Twenty left feet a year for a walking tabletop robot of 1.9 kg, which stands on one foot at each step. Datum: the ankle's roll axis, 28 above the table; x outward, y back, in mm.

The foot rolls 20 degrees each way against the ankle block. That block is 40 long on the axis, centred, and reaches 19 inward, 39.2 outward and 9.6 below the axis. Its upper half, from 10.3 above the axis, is 58.2 long, also centred, and rolls with it. An arm horn sits on its servo's front shaft, with its plate starting at y -25.4. Behind, a 6.5 bush can be screwed on in line. The horn must shift 3.45 to pass the spline.

The robot's middle is at x -36, and the other foot mirrors this one there. Make the sole as large as walking allows, within 130 long. The ankle's servos can stall at 1.08 N m, which bends the foot from toe to heel. The table is flat and dry.

Standing on one foot asks for a wide sole, and the ankle's roll asks for room above it. The sole is 79 x 116 mm. It reaches 54.5 mm outward but only 24.5 mm inward, which leaves 23 mm between the feet.

At 20 degrees the block's outer corner drops to 5.6 mm above the table. The foot is 12 mm high, so it has a well there with a 1.6 mm floor, which leaves 4 mm.

The well's two rims, 5.5 mm wide and 6 mm high, join toe and heel. At stall they see about 1,080 / (2 x 5.5 x 6² / 6) = 16 MPa without counting the floor, which ABS stands.

Two lugs rise beside the well. The front one holds the horn in a recess, the rear one turns on the bush.

Toe and heel are hollow underneath. Printed in filament with the sole down, the 1.2 mm deck bridges from rib to rib without supports.

The model, in CadQuery:

```python
"""Left foot."""

import math
import cadquery as cq

CASE_DOWN = 26.7
CASE_UP = 10
COLLAR_TOP = 11.6
SPLINE_TOP = 15.4
HORN_BARREL_D = 8.4
HORN_TOP = 17.4
HORN_HUB_D = 12.6
HORN_L = 13
HORN_ROOT_W = 10
HORN_TIP_W = 5.6
HORN_TIP_R = 1.8
HORN_BLEND = 6
HORN_SCREW_AT = 7.3
GAP, LEAD_IN, HORN_PLAY = 0.3, 0.4, 0.25  # a horn's play is the printer's whole scatter, so that it always seats
INSERT_D = 3
PLATE_T = 3
PLATE_IN = CASE_DOWN + GAP
CRADLE_BACK = PLATE_IN + PLATE_T
EAR_AT = (CRADLE_BACK - CASE_UP) / 2  # from the middle of a limb to its servo's ears
CHEEK_T, CHEEK_EDGE, FORK_OUT, SEAT_AT, PAD_D = 3.2, 0.5, 26.8, 12, 7
FORK_IN = FORK_OUT - CHEEK_T
PIVOT_HOLE = 6.8
BUSH_HEAD, BUSH_RIM = 1, 0.4  # a sunk head, so much larger in radius than the pin, keeps the cheek on it
LINK_R = 12.2
NOSE_BACK = 3
ANKLE_Z = 28
FOOT_IN, FOOT_OUT, TOE, HEEL, FOOT_H, FOOT_R, FOOT_EDGE, SOLE_EDGE = -24.5, 54.5, -62, 54, 12, 8, 3.5, 1
RIM_H, WELL_R, LUG_TOE = 4.4, 2.5, 34
SOLE_T, RIM_W, FOOT_WALL, DECK_T, FOOT_RIBS, FOOT_RIB_T = 1.6, 5.5, 2, 1.2, 5, 0.9  # the well's rims are the beams from toe to heel
LOW = (True, True, False)


def horn_outline(play=0):
    hub, root, tip, end = HORN_HUB_D / 2 + play, HORN_ROOT_W / 2 + play, HORN_TIP_W / 2 + play, HORN_L + play
    return (
        cq.Sketch()
        .circle(hub)
        .polygon([(0, -root), (end, -tip), (end, tip), (0, root), (0, -root)])
        .clean()
        .vertices(">X")
        .fillet(HORN_TIP_R + play)
        .reset()
        .vertices("<X")
        .fillet(HORN_BLEND - play)
        .reset()
    )


def horn_pocket():
    """What a horn needs in a cheek: recess, hole for its barrel, hole for its screw's insert. Epoxy fills the play, so that the flanks carry the torque without backlash."""
    mouth = FORK_OUT - EAR_AT
    recess = (
        cq.Workplane("XY", origin=(0, 0, SPLINE_TOP))
        .placeSketch(horn_outline(HORN_PLAY))
        .extrude(HORN_TOP - SPLINE_TOP)
    )
    lead_in = (
        cq.Workplane("XY", origin=(0, 0, mouth - GAP))
        .placeSketch(
            horn_outline(HORN_PLAY),
            horn_outline(HORN_PLAY + GAP).moved(cq.Location(cq.Vector(0, 0, GAP))),
        )
        .loft(ruled=True)
    )
    r = HORN_BARREL_D / 2 + HORN_PLAY
    barrel = (
        cq.Workplane("XZ")
        .polyline([
            (0, COLLAR_TOP),
            (r, COLLAR_TOP),
            (r, SPLINE_TOP - LEAD_IN),
            (r + LEAD_IN, SPLINE_TOP),
            (0, SPLINE_TOP),
        ])
        .close()
        .revolve(360, (0, 0), (0, 1))
    )
    screw_hole = (
        cq.Workplane("XY", origin=(HORN_SCREW_AT, 0, CASE_UP))
        .circle(INSERT_D / 2)
        .extrude(SPLINE_TOP - CASE_UP)
    )
    return recess.union(lead_in).union(barrel).union(screw_hole)


def horn_seat(part, plane):
    """A part with a horn's seat; the plane is the servo's, with x along the horn's arm."""
    rise = FORK_IN - EAR_AT - SEAT_AT
    # a boss for the insert inside the thin cheek
    boss = cq.Solid.makeCone(PAD_D / 2, PAD_D / 2 + rise, rise, cq.Vector(HORN_SCREW_AT, 0, SEAT_AT))
    return (
        part
        .union(cq.Workplane(obj=boss.moved(plane.location)))
        .cut(cq.Workplane(obj=horn_pocket().val().moved(plane.location)))
    )


def pivot_hole():
    """The pivot's hole in the rear cheek, countersunk for the bush's head."""
    r = PIVOT_HOLE / 2
    return (
        cq.Workplane("XY")
        .polyline([
            (0, FORK_OUT),
            (0, FORK_IN),
            (r, FORK_IN),
            (r, FORK_OUT - BUSH_RIM - BUSH_HEAD),
            (r + BUSH_HEAD, FORK_OUT - BUSH_RIM),
            (r + BUSH_HEAD, FORK_OUT),
        ])
        .close()
        .revolve(360, (0, 0), (0, 1))
    )


def roll_plane(lead, z=0):
    """A servo whose shaft points forward, in the middle of a limb."""
    return cq.Plane(origin=(0, -EAR_AT, z), xDir=lead, normal=(0, -1, 0))


def tangent(point, centre, r, turn):
    """Where a line from a point touches a circle; turn, 1 or -1, chooses the side."""
    dx, dy = point[0] - centre[0], point[1] - centre[1]
    angle = math.atan2(dy, dx) + turn * math.acos(r / math.hypot(dx, dy))
    return centre[0] + r * math.cos(angle), centre[1] + r * math.sin(angle)


def make_left_foot():
    """The origin is on the ankle's roll axis."""
    nose, deck = (0, -NOSE_BACK), FOOT_H - ANKLE_Z
    cheek = (
        cq.Workplane("XZ", origin=(0, -FORK_IN, 0))
        .moveTo(-LINK_R, -NOSE_BACK)
        .threePointArc((0, LINK_R - NOSE_BACK), tangent((LUG_TOE, deck), nose, LINK_R, 1))
        .lineTo(LUG_TOE, deck)
        .lineTo(LUG_TOE, deck - FOOT_EDGE)
        .lineTo(-LINK_R, deck - FOOT_EDGE)
        .close()
        .extrude(CHEEK_T)
        .faces("<Y")
        .edges()
        .chamfer(CHEEK_EDGE)
    )

    middle = (FOOT_IN + FOOT_OUT) / 2
    sole, width, length = (middle, (TOE + HEEL) / 2, -ANKLE_Z), FOOT_OUT - FOOT_IN, HEEL - TOE

    # toe and heel are hollow underneath, with ribs that the deck bridges
    ribs = (
        cq.Workplane("XY", origin=sole)
        .rarray((width - 2 * FOOT_WALL) / (FOOT_RIBS + 1), 1, FOOT_RIBS, 1)
        .rect(FOOT_RIB_T, length)
        .extrude(FOOT_H)
    )
    cells = (
        cq.Workplane("XY", origin=sole)
        .box(width - 2 * FOOT_WALL, length - 2 * FOOT_WALL, FOOT_H - DECK_T, centered=LOW)
        .edges("|Z")
        .fillet(FOOT_R - FOOT_WALL)
        .faces(">Z")
        .edges()
        .chamfer(DECK_T)
        .cut(cq.Workplane("XY", origin=(middle, 0, -ANKLE_Z)).box(width, 2 * FORK_OUT, FOOT_H, centered=LOW))
        .cut(ribs)
    )

    # the well in which the ankle rocks, with rounded lips
    floor = SOLE_T + RIM_H - ANKLE_Z
    well = (
        cq.Workplane("YZ", origin=(FOOT_IN, 0, 0))
        .polyline([
            (-FORK_IN, floor),
            (FORK_IN, floor),
            (FORK_IN, deck),
            (length / 2, deck),
            (length / 2, deck + FOOT_H),
            (-length / 2, deck + FOOT_H),
            (-length / 2, deck),
            (-FORK_IN, deck),
        ])
        .close()
        .extrude(width)
        .edges("|X")
        .filter(lambda e: abs(abs(e.Center().y) - FORK_IN) < 0.01)
        .fillet(WELL_R)
    )
    well_floor = (
        cq.Workplane("XY", origin=(middle, 0, SOLE_T - ANKLE_Z))
        .box(width - 2 * RIM_W, 2 * FORK_IN, FOOT_H, centered=LOW)
        .edges("|X")
        .fillet(WELL_R)
    )

    foot = (
        cq.Workplane("XY", origin=sole)
        .box(width, length, FOOT_H, centered=LOW)
        .edges("|Z")
        .fillet(FOOT_R)
        .faces(">Z")
        .edges()
        .fillet(FOOT_EDGE)
        .faces("<Z")
        .edges()
        .chamfer(SOLE_EDGE)
        .cut(well)
        .cut(well_floor)
        .cut(cells)
        .union(cheek)
        .union(cheek.mirror("XZ"))
    )
    return horn_seat(foot, roll_plane((0, 0, -1))).cut(pivot_hole())


result = make_left_foot()
```
